Two removable deck covers meet over an open bay, and something has to carry their joint. A 100 kg fitter may step anywhere on it.

Take the middle of the joint as datum, x along it, y across it, and z = 0 at the covers' underside. The covers are 6 mm thick with a 2 mm gap at y = 0. Each is held here by two M6 × 16 countersunk screws, at x = ±18 and 17 mm from the joint.

The deck's edge bars end at x = ±695, with their tops at z = 0. Two upright beams, centred at x = ±261, have their tops at z = −10. A battery lifts out past y = −50, so stay clear of that. Yearly need: 120.

The job is a short-span beam with four threads, which stock flat bar already provides. I use 80 × 10 mm S235, sawn to 1,390 mm so that it fits between the edge bars and can be welded to them. It lies on both beams, which leaves a longest span of 522 mm.

A fitter in the middle of that span gives 981 N × 522 / 4 = 128 N m. Two M6 holes lie side by side there, leaving 68 mm of width: 128,000 / (68 × 10² / 6) = 113 MPa, about half of yield.

The 80 mm width gives each cover 39 mm to lie on and leaves 23 mm from a screw's centre to the bar's edge. It ends 10 mm short of the battery's path. The threads go right through, so the screws use the full 10 mm.

CAD program (FreeCAD, mm):

```python
"""Cross bar. Flat bar under a seam of the covers. Here z = 0 is the bar's underside, which is z = -10 in the brief."""

import FreeCAD as App
import Part
from FreeCAD import Vector

HALF_W = 740
BAND_T = 10
MID_SCREW = (18, 17)
RIM = (35, 10)
CROSS_BAR_W = 80
IN_X = HALF_W - BAND_T


def pair(x, y=0):
    return [(-x, y), (x, y)]


def quad(x, y):
    return pair(x, -y) + pair(x, y)


def cut_circles(shape, spots, d):
    holes = [Part.makeCylinder(d / 2, RIM[1] + 2, Vector(x, y, -1)) for x, y in spots]
    return shape.cut(holes)


MID_SCREWS = quad(*MID_SCREW)
CROSS_BAR_L = 2 * (IN_X - RIM[0])

bar = Part.makeBox(CROSS_BAR_L, CROSS_BAR_W, RIM[1], Vector(-CROSS_BAR_L / 2, -CROSS_BAR_W / 2, 0))
bar = cut_circles(bar, MID_SCREWS, 6)

result = bar
Part.show(result)
```
